We need the first gear on a small motor that turns a cleaning pad, at 28:1. It also has to hold the pad still when the motor is off.

Measure along the motor's shaft from the motor's face. The shaft is 3 mm thick and 28 mm long, and round its foot is a boss 2.4 mm high. The plastic wheel has 28 teeth of module 0.7 and is 21 mm across the tips; its axis crosses at 15.2 mm, 14 mm to the side, and its teeth lean 4.8 degrees, right hand. Beyond your part sits a 683 ball bearing, its near face at 22.8 mm; touch only its inner ring, which is 4.3 mm across.

It runs at 6,500 rpm in grease, both ways, with up to 26 N of thrust and about 20 mN m. Make 100,000 a year.

With 28 teeth and 28:1 this is a single-thread worm. The wheel's pitch radius is 9.8 mm, which leaves 4.2 mm for mine. The lead is 2.2 mm and the lead angle 4.8 degrees, so the pad can't drive it back while friction stays above about 0.08.

Brass runs well on plastic and cuts fast, so I turn the part from bar in one chucking. The wheel's tips reach into the thread over 10.5 mm, so the thread is 12 mm long and centred on the wheel. Behind it a 6.4 mm neck, thinner than the thread's root, lets the tool run out.

The shaft enters through 10 mm of 3.1 mm bore, which guides it, and then presses into 8.6 mm of 2.97 mm bore. That keeps the pressing force low. At the far end a nose 4.2 mm across and 1.6 mm long bears on the bearing's inner ring alone.

CAD program (CadQuery, mm):

```python
"""Worm. One start, right hand, lead angle 4.8 degrees: it locks itself.

z = 0 is the thread's end by the bearing, 21.2 mm from the motor's face; z runs toward the motor.
"""

import math
import cadquery as cq

WORM_M = 0.7
WORM_R = 4.2
LEAD = math.pi * WORM_M
WORM_THREAD_L = 12
WORM_L = 17
WORM_NECK_R = 3.2
WORM_NOSE_R, WORM_NOSE_L = 2.1, 1.6          # abuts the inner ring of its bearing
WORM_TIP_R, WORM_ROOT_R, WORM_GAP = WORM_R + WORM_M, WORM_R - 1.25 * WORM_M, 0.5   # WORM_GAP: the groove's width at its root
MOTOR_SHAFT_R = 1.5
WORM_BORE_R, WORM_CHAMFER = MOTOR_SHAFT_R - 0.015, 0.5
WORM_GUIDE_R, WORM_GUIDE_L = MOTOR_SHAFT_R + 0.05, 10   # leads the shaft to the press fit, and keeps the pressing force low

beyond = WORM_TIP_R + 0.2
mouth = WORM_GAP / 2 + (beyond - WORM_ROOT_R) * math.tan(math.radians(20))
helix = cq.Workplane(obj=cq.Wire.makeHelix(LEAD, LEAD, WORM_R))
groove = (
    cq.Workplane("XZ")
    .polyline([(WORM_ROOT_R, -WORM_GAP / 2), (beyond, -mouth), (beyond, mouth), (WORM_ROOT_R, WORM_GAP / 2)])
    .close()
    .sweep(helix, isFrenet=True)
)

part = (
    cq.Workplane("XZ")
    .polyline([
        (0, 0),
        (WORM_TIP_R - WORM_CHAMFER, 0),
        (WORM_TIP_R, WORM_CHAMFER),
        (WORM_TIP_R, WORM_THREAD_L),
        (WORM_NECK_R, WORM_THREAD_L),
        (WORM_NECK_R, WORM_L),
        (0, WORM_L),
    ])
    .close()
    .revolve(360, (0, 0, 0), (0, 1, 0))
    .union(cq.Workplane("XY").circle(WORM_NOSE_R).extrude(-WORM_NOSE_L))
)
part = (
    part.faces(">Z").workplane(origin=(0, 0, WORM_L))
    .hole(2 * WORM_BORE_R)
    .faces(">Z").workplane(origin=(0, 0, WORM_L))
    .hole(2 * WORM_GUIDE_R, WORM_GUIDE_L)
    .faces(">Z").edges(cq.selectors.RadiusNthSelector(0))
    .chamfer(0.3)
)
for turn in range(-1, math.ceil(WORM_THREAD_L / LEAD) + 1):
    part = part.cut(groove.translate((0, 0, turn * LEAD)), clean=False)

result = part
```
